Background: the cabinet of a mobile medical device breathes out and takes its mains supply through one panel at the back. Datum: x from the centre plane, z up from the ground, in mm.

- Stands on a tray at z 126, with M4 screws from above at x 0 and ±110, 17 in front of the outer face. Sides at x ±168, roof at z 397.
- The cover laps over the outside: M4 at x ±154, z 160, 300, 335.
- Two 120 mm fans at x ±60, z 205, holes on a 105 square. With their radiator they weigh 1.1 kg.
- At z 335: C20 inlet at x −5, body 24.4 × 32.4, M3 screws ±21 above and below; snap-in switch at x −100, 22 × 30, for 2 mm sheet; M6 earth pin at x 60; M12 fuse holders at x −55, ±16 above and below.
- Cover switch: Ø5 plunger at (154, 368), M3 standoffs ±14 above and below.
- Yearly need: 200.

The snap-in switch asks for 2 mm sheet, and that also carries 1.1 kg of cooler easily. I cut the panel from DC01 by laser and fold it once. The 27 mm foot turns inward, so its three screws are driven from above before the fans and the cover go on. The fans wait for these screws, because their frames then stand only 13 mm above the screw heads and leave no room for a key. The parts at z 335 follow the fans, which are let down behind the panel through their place.

The panel is 330 mm wide and ends at z 395, which leaves 3 mm at each side and 2 mm under the roof.

The fans sit side by side, so their 114 mm openings leave a web of only 6 mm. The fans' frames and screws back it up.

Six M4 clinch nuts take the cover, two M3 nuts the inlet, and two standoffs the switch. The plunger has a 7 mm hole, 1 mm clear all round. Powder coat protects the sheet; the earth pin's place is masked so that it meets bare metal.

The part in CadQuery (millimetres):

```python
"""Rear panel."""

import cadquery as cq

BASE_Z = 122
WALL_T = 2
TRAY_T = 4
TRAY_Z = BASE_Z + TRAY_T
CLINCH_HOLE = {3: 4.2, 4: 5.4}
COVER_T = 1.2
CABINET_Y = 495
REAR_SCREW_X, REAR_SCREWS, REAR_TOP = 154, (160, 300, 335), 395
REAR_Y = CABINET_Y - COVER_T
REAR_FOOT_SCREWS = [(x, 477) for x in (-110, 0, 110)]
FAN_X = (-60, 60)
FAN_Z = 205
FAN_HOLES = [(x, y) for x in (-52.5, 52.5) for y in (-52.5, 52.5)]  # 120 mm fan
INLET_X, SWITCH_X, FUSE_X, EARTH_X, MAINS_Z = -5, -100, -55, 60, 335
INLET_SCREWS, INLET_WAY, SWITCH_WAY = (-21, 21), (25, 33), (22, 30)  # IEC 60320 C20 inlet, snap-in rocker
INTERLOCK_Z = 368
INTERLOCK_SCREWS = [(REAR_SCREW_X, INTERLOCK_Z + z) for z in (-14, 14)]

y = REAR_Y - WALL_T
bend = 2 * WALL_T  # outer bend radius

# bent sheet: foot and upright
panel = (
    cq.Workplane("YZ", origin=(-165, 0, 0))
    .moveTo(REAR_Y - 27, TRAY_Z)
    .lineTo(REAR_Y - bend, TRAY_Z)
    .tangentArcPoint((REAR_Y, TRAY_Z + bend), relative=False)
    .lineTo(REAR_Y, REAR_TOP)
    .lineTo(y, REAR_TOP)
    .lineTo(y, TRAY_Z + bend)
    .tangentArcPoint((REAR_Y - bend, TRAY_Z + WALL_T), relative=False)
    .lineTo(REAR_Y - 27, TRAY_Z + WALL_T)
    .close()
    .extrude(330)
)

# foot screws
panel = (
    panel.copyWorkplane(cq.Workplane("XY", origin=(0, 0, TRAY_Z)))
    .pushPoints(REAR_FOOT_SCREWS)
    .circle(4.5 / 2)
    .cutBlind(WALL_T)
)

# round holes in the upright
for points, d in (
    ([(x, FAN_Z) for x in FAN_X], 114),
    ([(x + u, FAN_Z + v) for x in FAN_X for u, v in FAN_HOLES], 4.5),
    ([(s * REAR_SCREW_X, z) for s in (-1, 1) for z in REAR_SCREWS], CLINCH_HOLE[4]),
    ([*((INLET_X, MAINS_Z + v) for v in INLET_SCREWS), *INTERLOCK_SCREWS], CLINCH_HOLE[3]),
    ([(REAR_SCREW_X, INTERLOCK_Z)], 7),
    ([(FUSE_X, MAINS_Z + v) for v in (-16, 16)], 12.3),
    ([(EARTH_X, MAINS_Z)], 6.4),
):
    panel = (
        panel.copyWorkplane(cq.Workplane("XZ", origin=(0, REAR_Y, 0)))
        .pushPoints(points)
        .circle(d / 2)
        .cutBlind(WALL_T)
    )

# inlet and switch windows
for x, (wide, high) in ((INLET_X, INLET_WAY), (SWITCH_X, SWITCH_WAY)):
    window = (
        cq.Workplane("XZ", origin=(x, REAR_Y, MAINS_Z))
        .rect(wide, high)
        .extrude(WALL_T)
        .edges("|Y")
        .fillet(0.5)
    )
    panel = panel.cut(window)

result = panel
```
